A robot's upright axis turns slightly more than a full circle, so its end stop must move along. You design the piece that a turning tooth pushes along a slot against one of two buffers.

Datum: the slot's floor, centre line and mid-length, 178 mm from the axis. The slot is 32 wide and 22 deep. A fixed bar lies on its outer edge, from 9.5 outside the centre line, and must hold the piece down. The tooth is 30 long, spans radii 157 to 189, and passes 37 above the floor. The buffers' faces are 23.5 across, 71 either side of the middle, 21 up and 3.5 inside the centre line.

The tooth must stop 5.5° to 6.5° past the middle, both ways. A normal stop brings 20 kN, a crash 70 kN. Above the slot, stay within its width and below 60. Expect oily dust; 200 a year.

Three heights do three jobs. The body, 50 x 31.8 x 21.8 mm, runs in the slot with 0.2 mm of play. Its upper part is only 24.8 wide and flush with the inner side, which leaves a 7 mm shoulder under the bar. Without that shoulder the piece would tip, since the tooth pushes about 22 mm higher than the buffer answers.

The back rises to 35 mm, so the whole buffer face meets steel, yet the tooth clears it by 2 mm. Only the nose, up to 50 mm, stands in the tooth's way, by 13 mm.

The lengths set the angle. The slider travels 71 − 25 = 46 mm, and half the 24 mm nose brings its struck flank to 34 mm. The tooth's corner gets there just under 6° past the middle.

In a crash the nose's root sees 70 kN × 8.5 mm / 2,380 mm³ = 250 MPa, and the tilted tooth bears on an edge. That calls for tempered 42CrMo4, milled from bar in two set-ups and blackened.

CAD program (build123d, mm):

```python
"""Stop slider."""

import math
from build123d import *

def polar(r, angle, centre=(0, 0)):
    return (centre[0] + r * math.cos(math.radians(angle)), centre[1] + r * math.sin(math.radians(angle)))


def corners(w, h, centre=(0, 0)):
    return [(centre[0] + i * w / 2, centre[1] + j * h / 2) for i, j in ((-1, -1), (1, -1), (1, 1), (-1, 1))]


SLIDER = (50, 32, 22)
SLIDER_BACK = 35
SLIDER_NOSE = (24, 25, 50)


def polygon(points):
    return Face(Wire.make_polygon([(u, v, 0) for u, v in points]))


def wrap(circles):
    """The outline that a band takes counter-clockwise round circles (x, y, r); it passes inside those with r < 0, hollow."""
    normals = []
    for (x0, y0, r0), (x1, y1, r1) in zip(circles, circles[1:] + circles[:1]):
        normals.append(math.degrees(math.atan2(y1 - y0, x1 - x0) - math.acos((r0 - r1) / math.hypot(x1 - x0, y1 - y0))))
    edges = []
    for k, (*centre, r) in enumerate(circles):
        a, b, (*beyond, s) = normals[k - 1], normals[k], circles[(k + 1) % len(circles)]
        sweep_angle = (b - a) % 360 if r > 0 else -((a - b) % 360)
        edges.append(Edge.make_three_point_arc(*(polar(r, a + sweep_angle * f, centre) for f in (0, 0.5, 1))))
        edges.append(Edge.make_line(polar(r, b, centre), polar(s, b, beyond)))
    return Face(Wire(edges))


def oblong(w, h, r=0, centre=(0, 0)):
    return wrap([(*p, r) for p in corners(w - 2 * r, h - 2 * r, centre)]) if r else polygon(corners(w, h, centre))


def pad(outline, start, end, plane=Plane.XY, mode=Mode.ADD):
    """Extrudes the outline between two heights over the plane."""
    extrude(plane.offset(start) * outline, end - start, dir=plane.z_dir, mode=mode)


SLIDER_PLAY = 0.2


def stop_slider_outlines():
    upper = lambda length: oblong(length, SLIDER_NOSE[1] - SLIDER_PLAY, 2, (0, (SLIDER_NOSE[1] - SLIDER[1]) / 2))
    return {"body": oblong(SLIDER[0], SLIDER[1] - SLIDER_PLAY, 2), "back": upper(SLIDER[0]), "nose": upper(SLIDER_NOSE[0])}


outlines = stop_slider_outlines()
with BuildPart() as piece:
    pad(outlines["body"], 0, SLIDER[2] - SLIDER_PLAY)
    pad(outlines["back"], 0, SLIDER_BACK)
    pad(outlines["nose"], 0, SLIDER_NOSE[2])

result = piece.part
```
